One hand lever must work two catches on a folding solar wing, 844 mm apart, so that nobody has to reach the upper one. This part links them. From its middle, fixed hinge plates stand at ±353.25 mm and limit its length. Through them come two round stubs, 15.875 mm across, which end at ±318 mm and have 5 mm cross holes at ±333.2 mm. A person gives up to 22 N m at one end; the other catch may lag by 5 degrees at most. The part turns through 120 degrees outdoors, and 40 are needed a year.

The link only has to pass on a twist, and tube does that with the least weight. I use drawn S355 tube of 19.05 x 1.5 mm: its bore of 16.05 mm slips over the stubs with 0.2 mm of play, so no end fittings are needed.

Over the 666 mm between the pins, 22 N m twists it by 1.7 degrees, well inside the 5 allowed. The shear stress is about 33 MPa.

It is sawn to 706 mm, which leaves 0.25 mm at each hinge plate. The plates so keep the shaft in place endways, and no collars are needed.

Two 5 mm holes run straight across, 19.8 mm from the ends, for spring pins through tube and stubs. They are drilled in line with each other, since any angle between them would set one catch ahead of the other.

CAD program (build123d, mm):

```python
"""Lock tube, along z from one end; its middle, from which the brief measures, lies at z = 353."""

import math
from collections import namedtuple
from build123d import *

Section = namedtuple("Section", "w h wall")  # rectangular tube, with corners of 1.5 walls
Round = namedtuple("Round", "d wall")  # round tube; wall 0 is rod
Drilled = namedtuple("Drilled", "at along d depth tapped pitch", defaults=(False, None))
SIDES = (-1, 1)
STANDING = (Align.CENTER, Align.CENTER, Align.MIN)


def polar(r, angle):
    return r * math.cos(math.radians(angle)), r * math.sin(math.radians(angle))


def radial(d_tube, angle, z, d, depth, tapped=False, pitch=None):
    """A hole from the outside of a round piece toward its axis."""
    return Drilled((*polar(d_tube / 2, angle), z), (*polar(-1, angle), 0), d, depth, tapped, pitch)


THICK = 12.7
BEAM = Section(38.1, 38.1, 3)
BEAM_Y = 385
FORK_T = THICK
LOCK_STUB_L = 108
LOCK_TUBE = Round(19.05, 1.5)
LOCK_PLAY = 0.25
CATCH_T = 7.94
CATCH_GAP = 1.5
FORK_OUTSIDE = BEAM.w / 2 + FORK_T
CATCH_OUTSIDE, LOCK_TUBE_L = FORK_OUTSIDE + CATCH_GAP + CATCH_T, 2 * (BEAM_Y - FORK_OUTSIDE - LOCK_PLAY)
SPRING_PIN_D = 5
SPRING_PIN_IN = 15
SPRING_PIN_Y = BEAM_Y + CATCH_OUTSIDE - LOCK_STUB_L + SPRING_PIN_IN
LOCK_TUBE_HOLES = [radial(LOCK_TUBE.d, 0, LOCK_TUBE_L / 2 + s * SPRING_PIN_Y, SPRING_PIN_D, LOCK_TUBE.d) for s in SIDES]


def profile(section):
    """The section of a tube or rod."""
    with BuildSketch() as sketch:
        if isinstance(section, Round):
            Circle(section.d / 2)
            if section.wall:
                Circle(section.d / 2 - section.wall, mode=Mode.SUBTRACT)
        else:
            RectangleRounded(section.w, section.h, 1.5 * section.wall)
            RectangleRounded(section.w - 2 * section.wall, section.h - 2 * section.wall, 0.5 * section.wall, mode=Mode.SUBTRACT)
    return sketch.sketch


def drill(holes):
    """Cuts the holes into the part that is being built."""
    for hole in holes:
        with Locations(Plane(hole.at, z_dir=hole.along)):
            Cylinder(hole.d / 2, hole.depth, align=STANDING, mode=Mode.SUBTRACT)


section = LOCK_TUBE
length = LOCK_TUBE_L
holes = LOCK_TUBE_HOLES

with BuildPart() as length_of_stock:
    extrude(profile(section), amount=length)
    drill(holes)

result = length_of_stock.part
```
